This body carries the air passage, throttle slide and fuel screws of a 3.5 cc engine. Datum: slide axis (x) crosses air axis (z, upward).

- Engine socket: 15 mm bore, floor z -24.2, rim z -13.7. Seal at the floor; scalloped clamps grip at z -18.6, at any angle.
- Slide: 9.95 mm, enters from -x; its end moves from x 3.3 to -4.2 and must clear the passage. Throttle force 20 N.
- Venturi: 13.95 mm spigot, z 6.7 to 16.6.
- Spray bar from +x: M4 x 0.5, 4.9 mm head, fuel groove x 13.4 to 16.4.
- Idle screw: M3 x 0.5, through (-9.7, 4.5, 0), 22 degrees from +x towards +y.
- Needle housing: M5 x 0.5, from (12.7, 0, 0) along (0.36, 0.29, 0.89), seat at 11 mm.
- Dust boot: 13.4 mm seat, x -17.9 to -15.9.
- Methanol fuel, dust; 5,000 a year.

Four axes meet in one small block, and at 5,000 a year a die casting in A380 saves most of the milling. It parts on z = 0, with 1 to 4 degrees of draft on the block. The four slots lie across that draw, so the die also needs a side core, drawn towards -y, to form them. Bores, threads and seats are machined and the outside is painted.

The air passage is 8 mm, so the slide clears it when open, and widens to 9.5 mm at the neck's end. The slide's 10 mm bore stops at x 5, 1 mm past the passage, and has 2.45 mm of wall at its mouth and 1.7 mm under the boot's seat.

The neck is a plain 14.95 mm cylinder, which the clamps can grip at any angle. Its lower step stands 0.8 mm above the socket's floor and squeezes a 1 mm O-ring by 20%. Fuel reaches the spray bar's groove through a 1.5 mm drilling, set 1.2 mm off the housing's axis to meet it. Screw heads run in 5 mm bores that take O-rings. Four slots mark the front.

The part in CadQuery (millimetres):

```python
"""Carburettor body."""

import cadquery as cq

RIGHT = cq.Location((0, 0, 0), (0, 1, 0), 90)
DRAFT = 1
STOCK = 0.5
CARB_UP = 38.7
SOCKET_TOP = 25
SOCKET = 15
SOCKET_FLOOR = 14.5
NECK_BORE = 9.5
SLIDE_D = 10
AIR = 8
SLIDE_FLOOR = 5
BODY_LEFT, BODY_RIGHT, BODY_TOP, SHOULDER, NECK_END = -19, 21, 16.6, SOCKET_TOP - CARB_UP, SOCKET_FLOOR + 0.3 - CARB_UP
BOOT_LIP, BOOT_SEAT = 14.9, (13.4, -17.9, 2)
BARREL = [(15.5, BODY_LEFT - STOCK), (15.5, -10.5), (16.4, -8), (16.4, 0), (14.5, 0),
          (14.5, BODY_RIGHT - 0.8), (13.1, BODY_RIGHT - 0.1, -0.7), (0, BODY_RIGHT + 0.1)]
NECK_D, NECK_STEP, NECK_RING = SOCKET - 0.05, NECK_END + 0.5, (15.8, SHOULDER + 1.3, 1.1)
NECK = [(12, NECK_END), (12, NECK_STEP), (NECK_D - 0.6, NECK_STEP), (NECK_D, NECK_STEP + 0.3), (NECK_D, SHOULDER)]  # its step holds the O-ring on the socket's floor
GRILLS, GRILL_PITCH, GRILL_W, GRILL_X, GRILL_FLOOR = 4, 2.4, 1.1, (9.2, 19.6), -4.6
CUP = 14
CUP_FLOOR = 6.5
STOP_TIP = (-9.7, 4.5)
STOP_ANGLE = 22
STOP_RUNOUT = -2
IDLE_AT = cq.Location((*STOP_TIP, 0), (0, 0, 1), STOP_ANGLE) * RIGHT
IDLE_BOSS = 19.5
IDLE_STEP = 14
IDLE_TAP = 5
SPRAY_STEP, JET_FEED, FEED_AT, JET_DRILL, JET_TAP = 10.1, 1.5, (1.2, 0), 4.2, 5
JET_AT = cq.Location((12.7, 0, 0), (1, 0, 0), -18) * cq.Location((0, 0, 0), (0, 1, 0), 21)  # axis of the main needle
JET_SEAT = 11
NEEDLE_BORE = 5


def turned(contour, at=cq.Location()):
    """The solid of revolution inside a contour."""
    profile = cq.Workplane("XZ").moveTo(0, contour[0][1])
    for d, z, *radius in contour:
        if radius:
            profile = profile.radiusArc((d / 2, z), radius[0])
        else:
            profile = profile.lineTo(d / 2, z)
    if contour[-1][0] > 0:
        profile = profile.lineTo(0, contour[-1][1])
    body = profile.close().revolve(360, (0, 0, 0), (0, 1, 0))
    return cq.Workplane(obj=body.val().moved(at))


def rod(d, z0, z1, at=cq.Location()):
    return turned([(d, z0), (d, z1)], at)


def ring(bore, outside, z, width, at=cq.Location()):
    return rod(outside, z, z + width, at).cut(rod(bore, z, z + width, at))


def groove(d, z, width):
    return ring(d, 40, z, width)


def carburettor_blank():
    """The outside of the die casting, parted on z = 0."""
    # the block with the flat front
    block = cq.Sketch().rect(14.2, 18.8).vertices().fillet(0.9)
    upper = cq.Workplane("XY").placeSketch(block).extrude(7, taper=DRAFT)
    lower = cq.Workplane("XY").placeSketch(block).extrude(-9.6, taper=4)

    # foot of the needle housing
    housing_end = cq.Workplane(cq.Plane(JET_AT * cq.Location((0, 0, JET_SEAT + STOCK))))
    housing = (
        cq.Workplane("XY", origin=(16.6, 1.4, 0))
        .circle(6)
        .copyWorkplane(housing_end)
        .circle(4.1)
        .loft()
    )

    slots = (
        cq.Sketch()
        .rarray(1, GRILL_PITCH, 1, GRILLS)
        .rect(GRILL_X[1] - GRILL_X[0], GRILL_W)
        .reset()
        .vertices()
        .fillet(0.4)
    )
    grill = (
        cq.Workplane("XZ", origin=(sum(GRILL_X) / 2, GRILL_FLOOR, 0))
        .placeSketch(slots)
        .extrude(3, taper=-2)
    )

    return (
        upper.union(lower)
        .union(turned(BARREL, RIGHT))
        .union(turned([(7.4, 4), (7.4, IDLE_BOSS), (0, IDLE_BOSS + 0.2)], IDLE_AT))
        .union(turned([(SOCKET + 0.7, NECK_END - STOCK), (SOCKET + 1.1, SHOULDER - STOCK), (17.1, SHOULDER - STOCK),
                       (17.7, 0), (17.4, 7.8), (16.4, 8.3, -0.5), (16.1, BODY_TOP + STOCK)]))
        .union(housing)
        .cut(grill)
    )


result = (
    carburettor_blank()
    .cut(rod(20, NECK_END - 1, SHOULDER).cut(turned(NECK)))
    .cut(groove(*NECK_RING))
    .cut(ring(BOOT_SEAT[0], 17, *BOOT_SEAT[1:], at=RIGHT))
    .cut(ring(BOOT_LIP, 17, BODY_LEFT - 1, 2.5, at=RIGHT))
    .cut(turned([(NECK_BORE, NECK_END - STOCK), (AIR + 0.2, -9), (AIR, -8.9), (AIR, CUP_FLOOR), (CUP, CUP_FLOOR),
                 (CUP, BODY_TOP - 0.3), (CUP + 0.6, BODY_TOP), (18, BODY_TOP), (18, BODY_TOP + 1)]))
    .cut(turned([(16, BODY_LEFT - 1), (16, BODY_LEFT), (SLIDE_D, BODY_LEFT), (SLIDE_D, SLIDE_FLOOR), (4, SLIDE_FLOOR), (4, SPRAY_STEP - 0.3),
                 (NEEDLE_BORE, SPRAY_STEP), (NEEDLE_BORE, BODY_RIGHT - 0.3), (NEEDLE_BORE + 0.6, BODY_RIGHT), (9.5, BODY_RIGHT), (9.5, BODY_RIGHT + 3)], RIGHT))
    .cut(turned([(2.5, STOP_RUNOUT), (2.5, IDLE_TAP), (3, IDLE_TAP), (3, IDLE_STEP - 0.6), (NEEDLE_BORE, IDLE_STEP), (NEEDLE_BORE, IDLE_BOSS + 1)], IDLE_AT))
    .cut(rod(JET_FEED, 1, JET_SEAT, JET_AT * cq.Location((*FEED_AT, 0))))
    .cut(turned([(4.5, JET_DRILL), (4.5, JET_TAP), (5, JET_TAP), (5, JET_SEAT), (9.5, JET_SEAT), (9.5, JET_SEAT + 2)], JET_AT))
)
```
